This part joins a T5 belt, two linear guide blocks and a saddle into one carriage. Datum is the point midway between the blocks, on their top faces, with x forward. The blocks are 39.9 mm long, at y = ±18.75, each with M3 threads at x = ±8 and 7.5 mm to each side of its middle. The belt is 16 mm wide with its teeth down, and its pitch line runs at z = 3. The saddle's flat foot lies at z = 6, with a tongue 16 mm wide, 2.5 mm deep and 22 mm long over the belt, from x = -9 to 13, and M3 screws in two rows, at x = -8 and 2, in line with the blocks' threads. A cable chain's post stands at (-31, 40.25). Behind the tongue a spring's strip, 12.7 mm wide, runs back under the foot, and its screw's head reaches down to z = 4.1. A 6 mm magnet hangs from the foot at (3, -33.5), down to z = -3.5. The tops of the blocks' rails lie at z = -3.5. Rubber pads 6 mm high, centred at z = 0.25, stop the carriage at both ends. The belt pulls up to 167 N. 200 a year.

Everything meets within 6 mm of height, so one milled 6061 plate, 45 x 60 mm without its lug and 60 x 77 mm with it, serves as spacer, belt grip and buffer.

A channel 3.5 mm deep takes the saddle's tongue and the belt's 1 mm back. Nine grooves at 5 mm pitch in its floor hold the teeth, so 167 N is 19 N a tooth if they share it evenly, and there is no clamp to set. The belt lies in from above and is held down by the tongue when the saddle goes on. The tongue covers only four of the nine teeth, though. If these four carry everything, each takes 42 N, which is 1 MPa across its root of 2.65 x 16 mm, and the belt's polyurethane bears that.

The pads sit partly below the blocks' tops. At both ends the plate therefore reaches 3 mm down round the blocks, so it meets the pads' whole face and the blocks take no knocks.

The saddle's rear screws pass through into the blocks, and its front row has threads in the plate. Four short screws hold the plate on the blocks' front threads, with their heads sunk in open slots under the saddle. A lug at the rear carries the chain's post.

CAD program (CadQuery, mm):

```python
"""Belt plate. Its x counts from the saddle's middle, 3 mm behind the brief's datum."""

import math
import cadquery as cq

CLEAR = {2: 2.4, 3: 3.4, 4: 4.5, 5: 5.5}
RAIL_Y = 18.75
BLOCK_L = 39.9
BLOCK_BX = 16
BLOCK_BY = 15
BELT_PITCH = 5
BELT_T = 1
SADDLE_X = 61
TONGUE_H = 2.5
SADDLE_BX = 10
BLOCK_REACH = 2.5
PLATE_T, PLATE_L, PLATE_W, PLATE_R = 6, 45, 60, 2
BUFFER_H, BLOCK_ROOM = 3, BLOCK_L + 0.5  # its ends reach down round the blocks, and meet the whole face of the pads
BLOCK_SCREW, HEAD_SLOT = 5, 6  # the heads of the blocks' front screws lie in open slots under the saddle
GRIP_TEETH, GRIP_W, GRIP_L, GRIP_R, GRIP_DEPTH, CHANNEL_W, CHANNEL_H = 9, 2.75, 17.6, 1.1, 1.25, 16.4, TONGUE_H + BELT_T
LUG_L, LUG_Y0, LUG_Y1, LUG_ROOT = 15, 33, 47, 3.5
CHAIN_Y = 40.25
CHAIN_END = 14
CHAIN_FIXED_X = 113
CHAIN_MOVING_X = 26
BLOCK_X = (BLOCK_BX - SADDLE_BX) / 2  # the middle of blocks and belt plate, from the saddle's
PLATE_X0, PLATE_X1 = BLOCK_X - PLATE_L / 2, BLOCK_X + PLATE_L / 2
BLOCK_YS = [s * RAIL_Y + b * BLOCK_BY / 2 for s in (-1, 1) for b in (-1, 1)]
REAR_ROW, FRONT_ROW, BLOCK_ROW = ([(x, y) for y in BLOCK_YS] for x in (-SADDLE_BX / 2, SADDLE_BX / 2, BLOCK_X + BLOCK_BX / 2))
BLOCK_SEAT = BLOCK_SCREW - BLOCK_REACH
GRIP_XS = [BLOCK_X + (k - (GRIP_TEETH - 1) / 2) * BELT_PITCH for k in range(GRIP_TEETH)]
CHAIN_SCREWS = [x + CHAIN_END / 2 for x in (CHAIN_FIXED_X, CHAIN_MOVING_X)]


def belt_plate_blank():
    y, lug = PLATE_W / 2, PLATE_X0 - LUG_L
    corners = [(PLATE_X0, -y), (PLATE_X1, -y), (PLATE_X1, y), (PLATE_X0 + LUG_L / 2, LUG_Y1), (lug, LUG_Y1), (lug, LUG_Y0), (PLATE_X0, y - LUG_ROOT)]

    def at_root(edge):
        return abs(edge.Center().y - corners[-1][1]) < 0.01

    return (
        cq.Workplane("XY", origin=(0, 0, -BUFFER_H))
        .polyline(corners)
        .close()
        .extrude(BUFFER_H + PLATE_T)
        .edges("|Z")
        .filter(lambda e: not at_root(e))
        .fillet(PLATE_R)
        .edges("|Z")
        .filter(at_root)
        .fillet(LUG_ROOT)
    )


LUG_HOLE = (CHAIN_SCREWS[1] - SADDLE_X, CHAIN_Y)
HEAD_LINES = [((x, y), (x, math.copysign(LUG_Y1, y) if abs(y) > RAIL_Y else 0)) for x, y in BLOCK_ROW]

# room for the length of the MGN9H blocks
block_room = cq.Workplane("XY", origin=(BLOCK_X, 0, 0)).rect(BLOCK_ROOM, 2 * LUG_Y1).extrude(-BUFFER_H)
channel = cq.Workplane("XY", origin=(BLOCK_X, 0, PLATE_T)).rect(PLATE_L, CHANNEL_W).extrude(-CHANNEL_H)

# grooves for the T5 teeth
grip = (
    cq.Workplane("XY", origin=(0, 0, PLATE_T))
    .pushPoints([(x, 0) for x in GRIP_XS])
    .rect(GRIP_W, GRIP_L)
    .extrude(-CHANNEL_H - GRIP_DEPTH)
    .edges("|Z")
    .fillet(GRIP_R)
)

plate = belt_plate_blank().cut(block_room).cut(channel).cut(grip)

for (x, y0), (_, y1) in HEAD_LINES:
    slot = (
        cq.Workplane("XY", origin=(x, (y0 + y1) / 2, BLOCK_SEAT))
        .slot2D(abs(y1 - y0) + HEAD_SLOT, HEAD_SLOT, 90)
        .extrude(PLATE_T)
    )
    plate = plate.cut(slot)

plate = (
    plate.copyWorkplane(cq.Workplane("XY", origin=(0, 0, PLATE_T)))
    .pushPoints(REAR_ROW + BLOCK_ROW)
    .hole(CLEAR[3])
    .pushPoints(FRONT_ROW + [LUG_HOLE])
    .hole(3)
)

result = plate
```
